A small chemical valve is clamped together from below, and this plate takes the clamp load under its 30 mm square PTFE body. Four M3 screws on a 21 mm square pass up through it, each pulling with 80 to 120 N through a 7 mm washer. Washer, disc springs, screw head and rubber cover stack 6 mm high, and none of it may stand out below the plate, whose underside is 8 mm under the body. Acid fumes surround it at up to 90 °C, and 5,000 are made a year.

PP stands the fumes and moulds cheaply, so the plate is injection moulded with all its hollows opening downwards, where they are out of sight.

Each screw gets a well 7.3 mm wide and 6 mm deep, which swallows the whole stack and leaves a 2 mm floor. The floor lies flat on the body, so it is squeezed and not bent: 120 N over the washer's 29 mm² is about 4 MPa.

Between the wells the plate is cored to the same 2 mm, with 1.2 mm ribs, because a solid 8 mm block would sink. A draft of 0.5° lets it leave the core. The thinnest place is the 0.85 mm wall outside each well, set by the washer and the 30 mm outline; it carries none of the clamp load.

CAD program (FreeCAD, mm):

```python
"""Base."""

from math import radians, tan
import FreeCAD as App
import Part
from FreeCAD import Vector

WIDTH, BEVEL = 30, 1
BASE_H = 8
WALL, RIB, ROOT = 2, 1.2, 0.5  # of the mouldings
DRAFT = 0.5  # degrees
SLOPE = tan(radians(DRAFT))
SCREW_SQUARE = 21
SCREW_HOLE = 3.4
WELL_D, WELL_H = 7.3, BASE_H - WALL
CORNERS = [(i * SCREW_SQUARE / 2, j * SCREW_SQUARE / 2) for i, j in ((-1, -1), (1, -1), (1, 1), (-1, 1))]


def square(z):
    """The plate's bevelled outline, drafted to height z."""
    a = WIDTH / 2 - SLOPE * z
    b = WIDTH / 2 - BEVEL - SLOPE * z * tan(radians(22.5))
    points = [(a, -b), (a, b), (b, a), (-b, a), (-a, b), (-a, -b), (-b, -a), (b, -a), (a, -b)]
    return Part.makePolygon([Vector(x, y, z) for x, y in points])


def rounded_rectangle(length, width, radius, z):
    """A rectangle with round corners, centred on the z axis."""
    x, y = length / 2 - radius, width / 2 - radius
    centres = [(x, y), (-x, y), (-x, -y), (x, -y)]
    arcs = [
        Part.makeCircle(radius, Vector(cx, cy, z), Vector(0, 0, 1), 90 * i, 90 * (i + 1))
        for i, (cx, cy) in enumerate(centres)
    ]
    edges = []
    for i, arc in enumerate(arcs):
        following = arcs[(i + 1) % 4]
        edges += [arc, Part.makeLine(arc.Vertexes[-1].Point, following.Vertexes[0].Point)]
    return Part.Wire(edges)


def pocket(length, width, depth):
    """What a mould's core takes out from below: drafted, with round corners."""
    inset = SLOPE * depth
    bottom = rounded_rectangle(length, width, 1.6 * ROOT, 0)
    top = rounded_rectangle(length - 2 * inset, width - 2 * inset, 1.6 * ROOT - inset, depth)
    core = Part.makeLoft([bottom, top], True, True)
    return core.makeFillet(ROOT, [e for e in core.Edges if e.CenterOfMass.z > depth - 0.01])


cell = SCREW_SQUARE - WELL_D - 2 * RIB
side = (WIDTH - cell) / 2 - RIB - WALL
base = Part.makeLoft([square(0), square(BASE_H)], True, True)

base = base.cut(pocket(cell, cell, BASE_H - WALL))  # cored between bosses and ribs
side_pocket = pocket(side, cell, BASE_H - WALL).translated(Vector((cell + side) / 2 + RIB, 0, 0))
for i in range(4):
    base = base.cut(side_pocket.rotated(Vector(0, 0, 0), Vector(0, 0, 1), 90 * i))

for x, y in CORNERS:
    base = base.cut(Part.makeCone(WELL_D / 2, WELL_D / 2 - SLOPE * WELL_H, WELL_H, Vector(x, y, 0)))
    base = base.cut(Part.makeCylinder(SCREW_HOLE / 2, BASE_H + 2, Vector(x, y, -1)))

result = base
Part.show(result)
```
